Keep the sea out between a camera case and its hinged door, at up to 3 bar and also at the surface, where nothing but a light latch holds the door. Depths are measured into the case from the plane where door and case meet.

The door carries a ring, 63.6 x 45.6 mm with 3.8 mm corners, which reaches 3.6 deep. Round its foot is a groove 1.4 wide, going 2 mm back into the door. The case's mouth is 66.4 x 48.4 mm, leaving a 1.4 mm gap round the ring, and ends in a flat shoulder 4 mm deep. A lead-in widens the mouth by 0.75 mm a side at its edge and runs out 1.7 mm deep. Water arrives through the joint. Latched at the surface, the door stands about 0.3 mm off the case on the latch side; at depth the water presses it home.

A thumb must shut the door easily. Once unlatched, it should spring ajar. Users pull the seal off to rinse sand away. One per case, 100,000 a year.

A solid bead filling the gap would make the door stiff to shut, so I seal with a thin lip on a 0.7 mm silicone sleeve. The lip stands 1.85 mm high in the 1.4 mm gap and folds by about a quarter. It leans back toward the door: it folds easily going in, and water coming through the joint presses it onto the wall.

The sleeve's nose reaches 0.6 mm past the shoulder when free. Squeezed, it seals a second time and pushes the door open; I estimate 40 to 90 N, to be measured. At the surface, where the latched door stands 0.3 mm off, the nose is still squeezed by about 0.3 mm on that side.

The sleeve is moulded 0.35 mm a side smaller than the ring, so it grips by stretch, and its 1.65 mm heel is squeezed in the groove. It still peels off by hand. I compression mould it at 50 Shore A, parted at the heel, so that lip and nose have no flash.

The model, in CadQuery:

```python
"""Door gasket. A sleeve that is stretched onto the door's ring, drawn as moulded: its heel grips in the groove, its thin lip seals in the mouth,
and its nose seals on the shoulder and loads the latch.
x runs from the case toward the door; the two meet at x = 10.3, so a depth into the case is 10.3 - x."""

import cadquery as cq

shoulder_x = 6.3
rim_x = 10.3
collar_h = 52
collar_r = 7
collar_w = 70
groove_deep = 2
ring_h = 45.6
gasket_t, gasket_root_t, gasket_stretch, nose_squeeze, heel_t, heel_l = 0.7, 1, 0.35, 0.6, 1.65, 1.6
gasket_lip = [(8.4, gasket_t), (6.7, gasket_t), (7.85, 1.45), (7.55, 1.85), (5.75, 0.9)]  # x, and height over the ring


def outline(high):
    """Width, height and corner radius of an outline that runs parallel to the collar, the case's 70 x 52 mm outside round the mouth."""
    inset = (collar_h - high) / 2
    return collar_w - 2 * inset, high, collar_r - inset


inside, heel_x, nose_x = ring_h / 2 - gasket_stretch, rim_x + groove_deep, shoulder_x - nose_squeeze
heel = [(heel_x, 0), (heel_x, heel_t - 0.4), (heel_x - 0.5, heel_t), (heel_x - heel_l, heel_t), (heel_x - heel_l, gasket_root_t)]
w, h, r = outline(2 * inside)
loop = (
    cq.Workplane("YZ", origin=(heel_x, 0, 0))
    .moveTo(0, h / 2)
    .hLineTo(w / 2 - r)
    .tangentArcPoint((r, -r))
    .vLineTo(r - h / 2)
    .tangentArcPoint((-r, -r))
    .hLineTo(r - w / 2)
    .tangentArcPoint((-r, r))
    .vLineTo(h / 2 - r)
    .tangentArcPoint((r, r))
    .close()
)
gasket = (
    cq.Workplane("XZ", origin=(0, 0, inside))
    .polyline([*heel, *gasket_lip, (nose_x, gasket_t), (nose_x, 0)])
    .close()
    .sweep(loop)
)

result = gasket
```
